This is the lower of two centre plates that hold a six-rotor drone's arms; 30 are needed a year. It also carries the copper that feeds six motors, which is laid out separately, so the task here is the bare outline and holes. From the hub's axis, with +x to the nose, arms leave at 30, 90 and 150 degrees to each side. Each root is 28 mm wide, rests on the plate from 50 to 80 mm out, and takes two M2.5 screws at 74 mm out, 10.2 mm either side of its centreline. Each arm can pull outward with 116 N. A battery cradle hangs below on four M3 screws at x ±19, y ±48 mm, loaded with 19 N; their knurled press nuts need a 4.2 mm hole and at least 1.5 mm of board.

A plate that carries both copper and arms has to be a circuit board, so it is FR4 from a board house. At 2 mm thick it takes the whole 1.5 mm shank of the press nuts.

Six tabs, 30 mm wide, cover the 28 mm roots with 1 mm to spare on each side. They end 81 mm out, just past the roots' feet. Between the tabs the edge curves in to 61 mm from the centre, which removes board that supports nothing and still leaves over 7 mm beyond the press-nut holes.

The arm screws pass through 2.8 mm holes. Across a tab at these holes, 116 N on (30 − 5.6) × 2 mm is 2.4 MPa, so strength doesn't set the thickness. The tab corners have a 2 mm radius.

The part in FreeCAD (millimetres):

```python
"""Bottom plate. The power distribution board."""

import math
import FreeCAD as App
import Part
from FreeCAD import Vector

ARM_ANGLES = (-30, -90, -150, 150, 90, 30)  # from the nose; the odd rotors turn anticlockwise
BOTTOM_T = 2
M25_CLEAR = 2.8
BOTTOM_SCREW_X, BOTTOM_SCREW_Y = 74, 10.2
TAB_W = 30
TAB_CORNER = 2
BOTTOM_TIP, BOTTOM_WAIST = 81, 61
BATTERY = (105, 80, 22)
BAY_SPARE = (5, 4, 1.5)
BAY_W = BATTERY[1] + BAY_SPARE[1]
CRADLE_SCREW = (19, BAY_W / 2 + 6)
BROACH_HOLE = 4.2


def polar(r, angle):
    return Vector(r * math.cos(math.radians(angle)), r * math.sin(math.radians(angle)), 0)


def turned(x, y, angle):
    return App.Rotation(Vector(0, 0, 1), angle).multVec(Vector(x, y, 0))


def on_arms(points):
    """Points given on one arm, on all six, in the hub's coordinates."""
    return [turned(x, y, a) for a in ARM_ANGLES for x, y in points]


BOTTOM_SCREWS = [(BOTTOM_SCREW_X, s * BOTTOM_SCREW_Y) for s in (-1, 1)]
CRADLE_SCREWS = [(i * CRADLE_SCREW[0], j * CRADLE_SCREW[1]) for i in (-1, 1) for j in (-1, 1)]


def star(tip, waist, thickness):
    """A centre plate's blank: six tabs, with a hollow arc between each two."""
    edges = []
    for angle in ARM_ANGLES:
        right, left, following = (turned(tip, side * TAB_W / 2, angle + more) for side, more in ((-1, 0), (1, 0), (-1, 60)))
        edges.append(Part.LineSegment(right, left).toShape())
        edges.append(Part.Arc(left, polar(waist, angle + 30), following).toShape())
    outline = Part.Wire(Part.sortEdges(edges)[0])
    blank = Part.Face(outline).extrude(Vector(0, 0, thickness))
    corners = [e for e in blank.Edges if e.BoundBox.ZLength > thickness / 2]
    return blank.makeFillet(TAB_CORNER, corners)


def hole(x, y, diameter):
    return Part.makeCylinder(diameter / 2, BOTTOM_T + 2, Vector(x, y, -1))


plate = star(BOTTOM_TIP, BOTTOM_WAIST, BOTTOM_T)
holes = [hole(p.x, p.y, M25_CLEAR) for p in on_arms(BOTTOM_SCREWS)]
holes += [hole(x, y, BROACH_HOLE) for x, y in CRADLE_SCREWS]
plate = plate.cut(Part.makeCompound(holes))

result = plate
Part.show(result)
```
